- One side of a wooden bedside drawer, left or right; 400 a year.
- Datum: outer face x 0, inward positive; middle of the drawer's inside length y 0; underside z 0.
- Drawer front, 18 thick, and back, 14 thick: inner faces at y ±139.
- Bottom board: 5 mm tongue at z 12–17, reaching out to x 5.5.
- Slides on fixed strips at z 0, under others at z 101. Room to x 15.
- The drawer can be taken out, and its rear end must find its way in again.
- Loads: 20 N pull on the front; 40 N of drawer and contents; 22 N on the rear top edges when open.
- Heated bedroom, 30 to 70 % humidity; must not jam.

The pull on the front should not hang on glue alone, so each end has three dovetails. They are 10 long, 20 wide at the tip and about 17 at the root, the slope of an 82 degree cutter.

The piece is ash, 10 thick, waxed where it slides. It is routed lying flat, so the tail roots keep a 1.5 mm radius. The tails are 7 thick; the 3 mm left on the inner face forms a shoulder that covers the ends of the sockets.

A height of 99.5 leaves 1.5 under the upper strips. At 70 % humidity ash holds about 13 % moisture. Sized at 9 %, it gains four points and swells by about 1.1 mm here, so it still runs. Sized at 6 %, as it is at 30 % humidity, it would swell by 1.9 and jam, so the ash must be brought to about 9 % before it is cut to height.

The bottom's groove is 5.2 high and 5 deep. Ramps 8 long and 2.5 high under both ends lead the drawer in. As both ends are alike, one piece serves left and right.

The part in FreeCAD (millimetres):

```python
"""Drawer side."""

from math import radians, tan
import FreeCAD as App
import Part
from FreeCAD import Vector

HEIGHT = 790
FIT = 0.1
GROOVE = 5
PLY_TONGUE = 5  # the bottom's edges are cut to this, as 6 plywood comes from 5.4 to 6.5 thick
TOP_H = 25
MIDDLE_Z = 642
MIDDLE_H = 22
RUN_Z = MIDDLE_Z + MIDDLE_H
HEADROOM = 1.5
DRAWER_H = HEIGHT - TOP_H - RUN_Z - HEADROOM
DRAWER_SIDE_T = 10
DRAWER_L = 278
BOTTOM_Z = 12
TAIL_ZS, TAIL_W, TAIL_L, TAIL_T = (18, 48, 78), 20, 10, 7
TAIL_SLOPE = 8
ROOT_R = 1.5
ENTRY, RAMP_L = 2.5, 8  # height and length of the ramps under both ends


def block(xs, ys, zs):
    """A box between two values on each axis."""
    size = [abs(b - a) for a, b in (xs, ys, zs)]
    return Part.makeBox(*size, Vector(min(xs), min(ys), min(zs)))


def housing(start, thickness=PLY_TONGUE):
    """The two walls of the groove for a board."""
    return start - FIT, start + thickness + FIT


def plate(points):
    """An outline of (y, z) points, extruded to the thickness of the side."""
    corners = [Vector(0, y, z) for y, z in points]
    outline = Part.makePolygon(corners + corners[:1])
    return Part.Face(outline).extrude(Vector(DRAWER_SIDE_T, 0, 0))


TAIL_ROOT = TAIL_W / 2 - TAIL_L * tan(radians(TAIL_SLOPE))
TAIL_REBATES = [((TAIL_T, DRAWER_SIDE_T), (s * DRAWER_L / 2, s * (DRAWER_L / 2 + TAIL_L)), (0, DRAWER_H)) for s in (-1, 1)]

y0, y1 = DRAWER_L / 2, DRAWER_L / 2 + TAIL_L
side = plate([
    (RAMP_L - y0, 0), (y0 - RAMP_L, 0), (y0, ENTRY),
    (y0, DRAWER_H), (-y0, DRAWER_H), (-y0, ENTRY),
])
tails = []
for s in (-1, 1):
    for z in TAIL_ZS:
        tails.append(plate([
            (s * y0, z - TAIL_ROOT), (s * y1, z - TAIL_W / 2),
            (s * y1, z + TAIL_W / 2), (s * y0, z + TAIL_ROOT),
        ]))
side = side.multiFuse(tails).removeSplitter()

# the roots of the tails
roots = []
for edge in side.Edges:
    along_x = abs(edge.tangentAt(edge.FirstParameter).x) > 0.999
    middle = edge.CenterOfMass
    if along_x and abs(middle.y) < y0 + 1 and ENTRY + 1 < middle.z < DRAWER_H - 1:
        roots.append(edge)
side = side.makeFillet(ROOT_R, roots)

for rebate in TAIL_REBATES:
    side = side.cut(block(*rebate))
side = side.cut(block((DRAWER_SIDE_T - GROOVE, DRAWER_SIDE_T), (-y1, y1), housing(BOTTOM_Z)))

result = side.removeSplitter()
Part.show(result)
```
